A two-wheeled drawing robot rests its tail on this part, which slides over the paper at up to 80 mm/s in any direction and must not mark or catch it. It carries up to 2.9 N. The robot's underside is 3 mm above the paper. There, a pocket 4.2 mm square with rounded corners goes 5 mm up, and above it lies a roof 1.4 mm thick with a clearance hole for a 2 × 6 mm thread-forming screw driven from above. We need 50,000 a year.

The skid has to slide on paper and hold a screw thread, and acetal does both without grease or an insert. It is injection moulded in one piece.

The foot is 5.8 mm across and 3 mm high, which fills the gap to the paper. Its lower edge is rounded by 1.9 mm, so it rides over the edge of a sheet from any side. That leaves a flat about 2 mm across, and 2.9 N on 3.1 mm² is 0.9 MPa, which is low for acetal.

A 4 mm square peg fills the pocket with 0.1 mm a side, so the skid can't turn while its screw is driven. The pilot hole is 5.4 mm deep. Below the roof the screw reaches 4.6 mm into the peg, and 2.6 mm of solid plastic remains under the hole.

CAD program (CadQuery, mm):

```python
"""Rear skid."""

import math
import cadquery as cq

DRAFT = 0.6
LEAN = math.tan(math.radians(DRAFT))
BASE_BOTTOM = 3
PILOT_D = 1.6
SKID_D = 5.8
SKID_PEG = 4
SKID_PEG_L = 5


def turned(profile):
    """A round body about z, from (radius, z) points."""
    return cq.Workplane("XZ").polyline(profile).close().revolve(360, (0, 0, 0), (0, 1, 0))


def peg(d, z0, z1):
    """A drafted round of diameter d at z0, which narrows toward z1."""
    return turned([(0, z0), (d / 2, z0), (d / 2 - abs(z1 - z0) * LEAN, z1), (0, z1)])


def pilot(depth):
    """For a thread-forming screw, down from z = 0, with a lead-in."""
    r = PILOT_D / 2
    return turned([(0, 0.1), (r + 0.35, 0.1), (r + 0.03, -0.25), (r + 0.03 - depth * LEAN, -depth), (0, -depth)])


def skid_peg(length):
    """Square, so that the skid doesn't turn with its screw."""
    outline = cq.Sketch().rect(SKID_PEG, SKID_PEG).vertices().fillet(1)
    return cq.Workplane("XY").placeSketch(outline).extrude(length, taper=DRAFT)


high = BASE_BOTTOM

result = (
    peg(SKID_D, 0, -high)
    .faces("<Z")
    .edges()
    .fillet(1.9)
    .union(skid_peg(SKID_PEG_L))
    .cut(pilot(5.4).translate((0, 0, SKID_PEG_L)))
)
```
